A toy robot's lit eyes sit behind a dark window in its helmet, and the window is your part. It should hide the works when the lamps are off, and survive falls and a three-year-old's fingers.

Datum is the plane of the helmet's rim. The opening is a stadium, 77.2 mm wide, with end radii of 24.1 mm; its straight edges spread toward the middle, the upper one 0.35 mm up and the lower one 0.35 mm down. The helmet's lip is 2.2 mm thick, and falls back 0.5 mm toward the sides. Behind it you may reach 1 mm beyond the opening.

A face plate comes up from behind. Its rim follows the opening 1.45 mm further in and ends 2.4 mm behind the datum. The rim has two notches below, 5.8 mm wide and 1.4 deep, centred 11.8 mm each side of the middle, for locating the two pieces. The helmet closes round both from left and right. Quantity: 200,000 a year.

Polycarbonate, tinted smoke grey, stands the knocks better than the cheaper clear plastics, and one moulding gives window and frame together.

The window is 1.4 mm thick and flat. It sits 0.5 to 1 mm behind the rim, so a flat floor meets the helmet first and does not scratch it. Its back then lies 2.4 mm behind the datum, exactly where the face plate's rim ends and supports it. A side wall follows the opening with 0.1 mm of gap at the flange and 0.13 mm at the front.

Behind the lip the wall turns out into a flange, 1.2 mm thick and 0.7 mm larger than the opening all round. The flange starts 2.7 mm back, to clear the lip at the sides. It stops the visor from being pulled out, with no screw or glue in sight. Two lugs of 5.4 mm inside the lower wall enter the plate's notches. The gate is on the hidden flange, and the cavity is polished. Without draft, the side wall, the flange's edge and the lugs would drag on the polished steel. They have 1° along the mould's opening, which takes at most 0.03 mm off a face. The mould parts at the flange's front edge, where the flange is largest.

The part in CadQuery (millimetres):

```python
"""Visor."""

import math
import cadquery as cq

THIN = 1.4
RIB = 1.2
DRAFT = 0.7
PLAY = 0.2
FACE_LIP = 2.2
VISOR_R, VISOR_FLAT, VISOR_KEY_X, VISOR_KEY_W = 24.1, 14.5, 11.8, 5.4
VISOR_FRONT = -1
VISOR_DRAFT = 1  # along the mould's opening, for its polished steel


def tan(degrees):
    return math.tan(math.radians(degrees))


def visor_outline(z, grow):
    """A stadium whose flats spread toward the middle, where the helmet's halves meet, for the draft of those halves."""
    r = VISOR_R + grow
    crown = r + VISOR_FLAT * tan(2 * DRAFT)
    return (
        cq.Workplane("XY", origin=(0, 0, z))
        .moveTo(0, crown)
        .lineTo(-VISOR_FLAT, r)
        .threePointArc((-VISOR_FLAT - r, 0), (-VISOR_FLAT, -r))
        .lineTo(0, -crown)
        .lineTo(VISOR_FLAT, -r)
        .threePointArc((VISOR_FLAT + r, 0), (VISOR_FLAT, r))
        .close()
    )


def visor_keys():
    """Two lugs inside the visor's lower wall, which lie in notches of the face plate's rim."""
    wall = THIN - VISOR_R
    y = wall + (RIB - 0.6) / 2
    return (
        cq.Workplane("XY", origin=(0, 0, VISOR_FRONT - THIN))
        .pushPoints([(VISOR_KEY_X, y), (-VISOR_KEY_X, y)])
        .rect(VISOR_KEY_W, RIB + 0.6)
        .extrude(-RIB, taper=VISOR_DRAFT)
    )


def make_visor():
    flange = -FACE_LIP - (VISOR_FLAT + VISOR_R + 1) * tan(DRAFT) - 0.02
    back = flange - 2
    window = VISOR_FRONT - THIN
    spread = (window - back) * tan(VISOR_DRAFT)  # the room behind the window widens toward the back

    # the mould parts at the flange's front edge
    front = visor_outline(flange, -PLAY / 2).extrude(VISOR_FRONT - flange, taper=VISOR_DRAFT)
    rim = visor_outline(flange, 0.7).extrude(-RIB, taper=VISOR_DRAFT)
    room = visor_outline(back, spread - THIN).extrude(window - back, taper=VISOR_DRAFT)
    return front.union(rim).cut(room).union(visor_keys())


result = make_visor()
```
